Design the foot of a floor-mounted robot arm. It stands on a plinth top of 750 x 500 mm with M16 anchors. Datum: turning axis and floor, x to the rear.

- Slewing bearing: inner ring 90 bore, seated at z = 160, twelve M8 threads on a 112 circle.
- Seal sleeve: 130 bore, z = 120 to 159.
- A 50 mm cable tube runs down the axis to a drum, 128 across, top at z = 81. The drum's lip, below z = 16, is 166 across.
- Cable bands roll against a round inner wall of 205 radius, z = 16 to 62, from 75° round the front to 230°.
- A 20 mm stop pin at x = -175 takes 2.9 kN.
- Rear: connector panel 236 x 146 at x = 345. A 140 x 84 circuit board hangs under a lid.
- A sheet closes the underside.

Beyond radius 200, stay below z = 180 with the lid on. Inside it the arm's cover turns over the base: it comes down to z = 124 within radius 117, and its stop lug to z = 146 within radius 190. An emergency stop tilts the base with 1,500 N m, and the whole arm weighs 229 kg. Oil mist. 1,000 a year.

The base has to be stiff, hollow and closed, with one accurate neck. Grey iron, sand-cast over one core, gives that in one piece, and its mass does no harm at floor level.

It stands on three feet, so it can't rock on an uneven plinth. They lie at x = -245 and at x = 215, y = ±190. The nearest tipping line passes 94 mm from the axis, and the far foot is 351 mm from that line. One anchor therefore holds (1,500 - 2,250 x 0.094) / 0.351 = 3.7 kN, which is light work for M16.

Walls are 10 mm, and those of the rear box 12 to 18 mm. Six ribs under the deck carry the tilting moment outward, and a ring rib under the hub joins their inner ends. The bearing's bolts come up from below through the hub, so the neck stays smooth for bearing and sleeve.

The rear rises into a box with its top at z = 170, which leaves room for lid and screws. The rear feet have bored seats for guide sleeves.

The holes for the bottom sheet's M5 screws are shallow, as their bosses are only 10 mm high. With 12 mm of thread the drill would go on to z = 21, and at four places it would notch the wall where the cable bands roll, with edges that would chafe the lowest lead. So these holes are drilled 8.5 mm and tapped 7 mm deep, with a bottoming tap. The drill's point ends 9.3 mm deep, inside the boss. The sheet's designer is asked for M5 x 8 screws, which reach 6 mm in through a 2 mm sheet; M5 x 10 would run out of thread before they clamp it.

The model, in CadQuery:

```python
"""Base."""

import math
import cadquery as cq

X = cq.Vector(1, 0, 0)
Z = cq.Vector(0, 0, 1)
SIDES = (-1, 1)


class Holes:
    """Like holes that open toward way. Steps are (kind, diameter, depth from the mouth); kinds: flat, fit (finely bored), drill, tap."""

    def __init__(self, way, spots, steps, through=False, above=0):
        self.way = way
        self.spots = spots
        self.steps = steps
        self.through = through
        self.above = above  # metal that the first step clears above the mouth


def circle_of(count, diameter, start=0, centre=(0, 0)):
    return [polar(diameter / 2, start + 360 * k / count, centre) for k in range(count)]


def polar(radius, angle, centre=(0, 0)):
    return centre[0] + radius * math.cos(math.radians(angle)), centre[1] + radius * math.sin(math.radians(angle))


def both_sides(*spots):
    return [(x, side * y) for x, y in spots for side in (SIDES if y else (1,))]


def oblong(length, width, corner, x=0, y=0):
    """An outline is a row of circles (x, y, radius), anticlockwise, joined by tangents. This one is a rounded rectangle."""
    return [(x + u * (length / 2 - corner), y + v * (width / 2 - corner), corner) for u, v in ((1, -1), (1, 1), (-1, 1), (-1, -1))]


def disc(diameter, x=0, y=0):
    return [(x, y, diameter / 2)]


def inset(outline, by):
    return [(x, y, r - by) for x, y, r in outline]


def on(plane, height, spots):
    return [plane.toWorldCoords((x, y, height)) for x, y in spots]


def zero_mark(way, spot):
    """Two of these line up at an axis's zero, where its turn counter is set"""
    return Holes(way, [spot], [("drill", 2.5, 0.8)], False, 0.5)


TOP = cq.Plane.named("XY")
END = cq.Plane.named("YZ")
DRAFT = 1.5
POCKET_DRAFT = 2
LEAD_IN = 0.5
DRILL_POINT = 140
PITCH = {3: 0.5, 4: 0.7, 5: 0.8, 6: 1, 8: 1.25, 10: 1.5, 12: 1.5, 16: 1.5}  # M12 and M16 are fine threads


def moved(spots, x, y=0):
    return [(u + x, v + y) for u, v in spots]


SLEW_BEARING, SLEW_Z = (90, 210, 25), 160  # bolted crossed roller bearing
SLEW_INNER_BOLTS = circle_of(12, 112, 15)
BASE_OUTLINE = [(0, 0, 215), (298, -114, 30), (298, 114, 30)]
BASE_SKIRT, BASE_DECK, BASE_WALL, BASE_REAR = 6, 108, 10, 345
BASE_BOX, BASE_BOX_TOP, BASE_BOX_ROOM = oblong(150, 300, 30, 275), 170, oblong(120, 276, 20, 272)
BASE_NECK, BASE_NECK_Z, BASE_HUB_Z, BASE_CABLE_WAY = 154, 120, 92, 64
NECK_SEAT, SLEW_SPIGOT, SLEW_SPIGOT_TOP, NECK_LEAD_IN = 130.08, SLEW_BEARING[0] - 0.04, SLEW_Z + 4, 1
BASE_RIBS, BASE_RIB, BASE_RIB_Z = 6, 10, 66
BASE_RING, BASE_RING_Z = (132, 166), 64  # a ring rib under the hub joins the inner ends of the six
FRONT_FOOT, REAR_FEET, FOOT_PAD, FOOT_HEIGHT = (-245, 0), both_sides((215, 190)), 58, 40
LID_X, LID_WINDOW, REAR_WINDOW, REAR_SILL = 275, (96, 220), (196, 132), 26
BOTTOM_BOSS, FRONT_SCREWS = 18, [polar(204, angle) for angle in (160, 120, 80)]
BOTTOM_SCREWS = both_sides(*FRONT_SCREWS, (150, 172), (290, 142), (335, 50))
BASE_EARTH = (165, -75, 80)
LID_SCREWS = moved(both_sides((-55, 0), (55, 0), (-40, 124), (40, 124)), LID_X)
PLATE_Z = 84
PLATE_SCREWS = [(side * 108, PLATE_Z + z) for side in SIDES for z in (-60, 0, 62)]
STOP_RADIUS, TRUNK_Z, TRUNK_CLAMP = 175, 45, (28, 15, 25, 17)
WALL_TANGENT = 75.5  # where the straight side of the base runs into its round front
TRUNK = cq.Location((0, 0, 0), (0, 0, 1), WALL_TANGENT) * cq.Location((183, -80, TRUNK_Z))  # the harness in its clamp, along y beside the wall
TRUNK_CLAMP_AT = (TRUNK * cq.Location((-TRUNK_CLAMP[2], 0, TRUNK_CLAMP[3]))).toTuple()[0]
BASE_HOLES = {
    "anchor seats": Holes(Z, on(TOP, FOOT_HEIGHT - 1, [FRONT_FOOT, *REAR_FEET]), [("flat", 32, 0)], False, 2),  # M16 floor bolts
    "front anchor": Holes(-Z, on(TOP, 0, [FRONT_FOOT]), [("drill", 18.5, 39)], True),
    "guide sleeves": Holes(-Z, on(TOP, 0, REAR_FEET), [("fit", 35, 12), ("drill", 18.5, 39)], True),
    "bearing bolts": Holes(-Z, on(TOP, BASE_HUB_Z, SLEW_INNER_BOLTS), [("flat", 16, 0), ("drill", 9, SLEW_Z - BASE_HUB_Z)], True, 3),
    "stop pin": Holes(Z, [(-STOP_RADIUS, 0, BASE_DECK - 1)], [("flat", 26, 0), ("fit", 20, 25)], False, 2),
    "zero 1": zero_mark(Z, (-128, 0, BASE_DECK)),
    "clamp": Holes(-Z, [TRUNK_CLAMP_AT], [("tap", 6, 11)]),
    "earth": Holes(-Z, [BASE_EARTH], [("tap", 6, 11)]),
    "bottom": Holes(-Z, on(TOP, BASE_SKIRT, BOTTOM_SCREWS), [("tap", 5, 7), ("drill", 4.2, 8.5)]),  # with a bottoming tap: the bosses are 10 high, and the cable bands roll just above them
    "lid": Holes(Z, on(TOP, BASE_BOX_TOP, LID_SCREWS), [("tap", 5, 10)]),
    "plate": Holes(X, on(END, BASE_REAR, PLATE_SCREWS), [("tap", 5, 9)]),
}


def tangent_normals(outline):
    """The way that the tangent from each circle to the next faces, in degrees."""
    return [math.degrees(math.atan2(b[1] - a[1], b[0] - a[0]) - math.acos((a[2] - b[2]) / math.dist(a[:2], b[:2]))) for a, b in zip(outline, outline[1:] + outline[:1])]


def hull(outline):
    """The closed wire around an outline of circles."""
    if len(outline) == 1:
        x, y, r = outline[0]
        return cq.Workplane("XY").moveTo(x, y).circle(r)
    normals = tangent_normals(outline)
    wire = cq.Workplane("XY").moveTo(*polar(outline[0][2], normals[-1], outline[0]))
    for a, b, before, after in zip(outline, outline[1:] + outline[:1], normals[-1:] + normals, normals):
        middle = before + (after - before) % 360 / 2
        wire = wire.threePointArc(polar(a[2], middle, a), polar(a[2], after, a)).lineTo(*polar(b[2], after, b))
    return wire.close()


def lump(outline, start, end, draft=DRAFT, edge=0):
    """An outline extruded from height start to end, narrowing by its draft; edge rounds the end."""
    block = hull(outline).extrude(abs(end - start), taper=draft)
    if edge:
        block = block.faces(">Z").edges().fillet(edge)
    if end < start:
        block = block.mirror("XY")
    return block.translate((0, 0, start))


def spun(points):
    return cq.Workplane("XZ").polyline(list(points)).close().revolve(360, (0, 0, 0), (0, 1, 0))


def pilot_hole(kind, diameter, depth):
    """Diameter and depth of the drill that goes before a blind tap."""
    if kind == "tap":
        return diameter - PITCH[diameter], depth + 3 * PITCH[diameter]
    return diameter, depth


def hole_tool(holes):
    """The room that one hole takes, with its mouth at the origin."""
    top = holes.above + 0.01
    points = [(0, top)]
    for kind, diameter, depth in holes.steps:
        r = diameter / 2
        if kind == "fit":
            points += [(r + LEAD_IN, top), (r, top - LEAD_IN), (r, -depth)]
        else:
            points += [(r, top), (r, -depth)]
        top = -depth
    if holes.through:
        points[-1:] = [(r, top - 0.01), (0, top - 0.01)]
    elif kind in ("drill", "tap"):
        size, reach = pilot_hole(kind, diameter, depth)
        points += [(size / 2, top), (size / 2, -reach), (0, -reach - size / 2 / math.tan(math.radians(DRILL_POINT / 2)))]
    else:
        points.append((0, top))
    return spun(dict.fromkeys(points))


def machine(body, table):
    for holes in table.values():
        tool = hole_tool(holes).val()
        places = [cq.Plane(spot, (0, 1, 0), holes.way).location for spot in holes.spots]
        body = body.cut(cq.Compound.makeCompound([tool.moved(place) for place in places]))
    return body


def base_room():
    """The hollow under the deck and in the box, less the ribs and bosses that stand in it."""
    room = (
        lump(inset(BASE_OUTLINE, BASE_WALL), BASE_SKIRT, BASE_DECK - BASE_WALL, 2, 6)
        .union(lump(BASE_BOX_ROOM, BASE_SKIRT, BASE_BOX_TOP - 16, 2, 6))
        .union(lump(oblong(*LID_WINDOW, 10, LID_X), BASE_BOX_TOP - 20, BASE_BOX_TOP + 10, 2))
        .union(lump(oblong(70, REAR_WINDOW[0], 10, BASE_REAR), REAR_SILL, REAR_WINDOW[1], 2))
        .cut(lump(disc(BASE_RING[1]), BASE_DECK, BASE_RING_Z, 2, 1.5))
        .union(lump(disc(BASE_RING[0]), BASE_RING_Z, BASE_HUB_Z - 2, 2, 2))
        .cut(lump(disc(48, -STOP_RADIUS), BASE_DECK, 72, 2, 4))
    )
    for x, y, z in (TRUNK_CLAMP_AT, BASE_EARTH):
        room = room.cut(lump(disc(22, x, y), BASE_DECK, z, 2, 2))
    for spot in BOTTOM_SCREWS:
        room = room.cut(lump(disc(BOTTOM_BOSS, *spot), 0, BASE_SKIRT + BASE_WALL, POCKET_DRAFT))
    for k in range(BASE_RIBS):
        rib = [(*polar(reach, 30 + 360 * k / BASE_RIBS), BASE_RIB / 2 + 1) for reach in (76, 250)]
        room = room.cut(lump(rib, BASE_DECK, BASE_RIB_Z, 2, 3))
    for x, y in REAR_FEET:
        room = room.cut(lump(disc(FOOT_PAD + 8, x, y), BASE_DECK, 0, POCKET_DRAFT))
    return room


def base_casting():
    neck_foot = cq.selectors.BoxSelector((-80, -80, BASE_DECK - 1), (80, 80, BASE_DECK + 1), boundingbox=True)
    body = (
        lump(BASE_OUTLINE, BASE_SKIRT, BASE_DECK, 2, 12)
        .union(lump(BASE_BOX, BASE_SKIRT, BASE_BOX_TOP))
        .union(lump(disc(BASE_NECK), BASE_DECK - 2, SLEW_SPIGOT_TOP))
        .edges(neck_foot)
        .fillet(6)
    )
    for x, y in (FRONT_FOOT, *REAR_FEET):
        body = body.union(lump([(x, y, FOOT_PAD / 2), (0.8 * x, 0.72 * y, 44)], BASE_SKIRT, FOOT_HEIGHT, 3, 5))
        body = body.union(lump(disc(FOOT_PAD - 6, x, y), BASE_SKIRT, 0, 3))
    return body.cut(base_room()).cut(lump(disc(BASE_CABLE_WAY + 6), BASE_HUB_Z - 10, SLEW_Z + 12, POCKET_DRAFT))


seat, spigot = NECK_SEAT / 2, SLEW_SPIGOT / 2
steps = [(spigot - 2 * NECK_LEAD_IN, SLEW_SPIGOT_TOP + NECK_LEAD_IN), (spigot, SLEW_SPIGOT_TOP - NECK_LEAD_IN), (spigot, SLEW_Z), (seat - NECK_LEAD_IN, SLEW_Z), (seat, SLEW_Z - NECK_LEAD_IN), (seat, BASE_NECK_Z)]
base = base_casting().cut(spun([*steps, (100, BASE_NECK_Z), (100, SLEW_SPIGOT_TOP + NECK_LEAD_IN)]))
base = base.cut(cq.Workplane("XY", origin=(BASE_REAR, 0, 0)).box(55, 400, 200, centered=(False, True, False)))

result = machine(base, BASE_HOLES)
```
